Design the piece that closes each top corner of a square display tower and hides the screw there. Take the corner's inner vertical edge as datum, with x and y pointing outward and z up from the plate it stands on.

- Two horizontal rails meet the corner, one on each inner side. Their ends stand 0.2 mm short of the datum planes. They are 30 x 30 mm, with the outer top edge rounded to 24 mm.
- The post below is 30 x 30 mm, its outer corner rounded to 24 mm.
- A steel M6 cap screw stands at x = y = 11: head 10 mm in diameter, 6 mm high.
- The cap comes off without tools to reach the screw, and shows no fastener.
- It carries no load, and is wiped with disinfectant.
- 600 a year are needed.

The rails' rounded edges have to run into each other round the corner. The cap is therefore a 30 mm high block whose three outer edges are all rounded to 24 mm, which makes a ball corner. It is 29.7 mm wide, so it stands 0.5 mm clear of each rail's end.

The steel screw head serves as the catch. A pocket 10.3 mm in diameter and 9 mm deep goes over the 6 mm head and leaves 3 mm above it for a 10 x 3 mm magnet. A notch at the foot of the outer corner, 12 mm wide and 2 mm high, lets a fingernail lift the cap.

I print it in PA12 powder, then smooth and paint it. At 600 a year that saves a mould, and the solid block, which would sink in a mould, does no harm here.

The model, in FreeCAD:

```python
"""Corner cap."""

import FreeCAD as App
import Part
from FreeCAD import Vector

TOWER = 260
POST = 30
POST_R = 24
SPAN = TOWER - 2 * POST
PORT = SPAN / 2 + 11  # the posts' screw channels, from the tower's middle
CAP_NOTCH = (4, 12, 2)  # a nail lifts the corner cap here
CHANNEL = PORT - SPAN / 2

size = POST - 0.3
cap = Part.makeBox(size, size, POST, Vector(POST - size, POST - size, 0))
cap = cap.makeFillet(POST_R, [e for e in cap.Edges if sum(v > POST - 0.01 for v in e.CenterOfMass) == 2])
cap = cap.cut(Part.makeCylinder(5.15, 9, Vector(CHANNEL, CHANNEL, 0)))  # a magnet in here holds it on the head of the post's screw

notch = Part.makeBox(2 * CAP_NOTCH[0], *CAP_NOTCH[1:], Vector(POST_R - CAP_NOTCH[0], -CAP_NOTCH[1] / 2, 0))
notch.rotate(Vector(0, 0, 0), Vector(0, 0, 1), 45)
notch.translate(Vector(POST - POST_R, POST - POST_R, 0))
cap = cap.cut(notch)

result = cap
Part.show(result)
```
